Lower half of a controller case, 104 × 118 × 53.5 mm closed, carrying a pump on top: about 230 N comes down through the lid's sides. Datum: underside, centre; +Y is the rear.

The lid drops over from above. Its side edges stand on yours at z 26, flush; its front and rear walls lap outside yours, 116 mm apart. It has Ø3.8 holes for M3 screws at the front (x −27.5, z 10) and rear (x ±40, z 47), and a front window, 9.6 × 8.6, at x 25, z 8, to latch into.

A 96 × 104 board, centred at y 4.4, stands on four clinched standoffs (Ø4.2 holes) at x ±43, 45 mm either side of its centre. In the rear wall go: jack Ø10.5 (−30, 14), D-sub 33 × 14 (−2, 14), gland Ø12.2 (26, 27), and earth studs Ø4 (42, 15) and (28, 44). The board needs air. 1,200 a year.

Every connector sits in the rear wall, so that wall is full height, 51.5 mm, and belongs to this half. No wire then crosses to the lid. The sides stop at 26 mm to carry the lid's edges, and the front is only 14 mm high, which leaves the board easy to reach.

I use 1 mm DC01 sheet, punched, folded and nickel-plated; at 1,200 a year it needs no dedicated press tool. The load is slight: 230 N on two 1 mm edges over 100 mm long is about 1 MPa. All bends share one 1 mm inner radius, with relieved corners.

One millimetre is too thin for a thread, so the M3 holes are drawn into collars that give 2.1 mm, about four pitches. A lanced tab in the front wall leans out by 0.6 mm and snaps into the lid's window. Ten slots in the rear wall let air through.

The part in CadQuery (millimetres):

```python
"""Chassis."""

import cadquery as cq

SHEET, BEND_R, RELIEF, LAP_GAP = 1, 1, 0.5, 0.05
CASE_W, CASE_D, CASE_H, SIDE_SEAM = 104, 118, 53.5, 26
CHASSIS_D = CASE_D - 2 * (SHEET + LAP_GAP)
PANEL_W = CASE_W - 2 * SHEET - 0.6
CHASSIS_WALLS = [(0, CHASSIS_D / 2, PANEL_W, 14), (90, CASE_W / 2, CHASSIS_D, SIDE_SEAM),
                 (270, CASE_W / 2, CHASSIS_D, SIDE_SEAM), (180, CHASSIS_D / 2, PANEL_W, CASE_H - 2)]
VENT_PITCH = 5.85
VENT_W = 2.6
REAR_VENTS, REAR_VENT_L, REAR_VENT_AT = 10, 13, (-16, 29.5)
LATCH_X = 25
TAB_W, TAB_L, TAB_RISE, TAB_ROOT = 8.6, 4.4, 8, 8.4
FRONT_SCREW, REAR_SCREWS = (-27.5, 10), [(-40, 47), (40, 47)]
COLLAR_H = 1.1
GLAND_AT, GLAND_HOLE, EARTH_AT, EARTH_HOLE = (26, 27), 12.2, (42, 15), 4
BOND_AT = (28, 44)
JACK_AT, JACK_HOLE, DSUB_AT, DSUB_WINDOW = (-30, 14), 10.5, (-2, 14), (33, 14)
BOARD_Y = 4.4
BOARD_HOLES = [(x, y) for x in (-43, 43) for y in (-45, 45)]
STANDOFF_M3 = 4.2
CORNER = SHEET + BEND_R + RELIEF


def tray(walls):
    """A floor with four folded walls and relieved corners."""
    reaches = {turn: reach for turn, reach, _, _ in walls}
    pan = cq.Workplane()
    for turn, reach, wide, high in walls:
        fold = (
            cq.Workplane("YZ")
            .polyline([(0, 0), (0, SHEET), (SHEET - reach, SHEET), (SHEET - reach, high), (-reach, high), (-reach, 0)])
            .close()
            .extrude(reaches[(turn + 90) % 360] - CORNER, both=True)
        )
        fold = fold.edges(cq.selectors.NearestToPointSelector((0, SHEET - reach, SHEET))).fillet(BEND_R)
        fold = fold.edges(cq.selectors.NearestToPointSelector((0, -reach, 0))).fillet(BEND_R + SHEET)
        panel = cq.Workplane(origin=(0, SHEET / 2 - reach, CORNER)).box(
            wide, SHEET, high - CORNER, centered=(True, True, False)
        )
        wall = fold.union(panel).rotate((0, 0, 0), (0, 0, 1), turn)
        pan = pan.union(wall) if pan.vals() and pan.solids().vals() else wall
    return pan


front = cq.Workplane("XZ", origin=(0, -CHASSIS_D / 2, 0))
rear = cq.Workplane("XZ", origin=(0, CHASSIS_D / 2, 0))

chassis = tray(CHASSIS_WALLS)
for wall, screws, inward in ((front, [FRONT_SCREW], -1), (rear, REAR_SCREWS, 1)):
    depth = inward * (SHEET + COLLAR_H)
    chassis = chassis.union(wall.pushPoints(screws).circle((3 + SHEET) / 2).extrude(depth))
    chassis = chassis.cut(wall.pushPoints(screws).circle(3 / 2).extrude(depth))

# lanced latch tab
tab = cq.Workplane().box(TAB_W, SHEET, TAB_L).translate((0, 0, -TAB_L / 2))
tab_at = (LATCH_X, SHEET / 2 - CHASSIS_D / 2, TAB_ROOT)
chassis = chassis.cut(tab.translate(tab_at))
chassis = chassis.union(tab.rotate((0, 0, 0), (1, 0, 0), -TAB_RISE).translate(tab_at))

openings = (
    rear.pushPoints([GLAND_AT]).circle(GLAND_HOLE / 2)
    .pushPoints([EARTH_AT, BOND_AT]).circle(EARTH_HOLE / 2)
    .pushPoints([JACK_AT]).circle(JACK_HOLE / 2)
    .pushPoints([DSUB_AT]).rect(*DSUB_WINDOW)
    .extrude(SHEET)
)
vents = (
    rear.center(*REAR_VENT_AT)
    .rarray(VENT_PITCH, 1, REAR_VENTS, 1)
    .slot2D(REAR_VENT_L, VENT_W, 90)
    .extrude(SHEET)
)
board_holes = (
    cq.Workplane(origin=(0, BOARD_Y, 0))
    .pushPoints(BOARD_HOLES)
    .circle(STANDOFF_M3 / 2)
    .extrude(SHEET)
)

result = chassis.cut(openings).cut(vents).cut(board_holes)
```
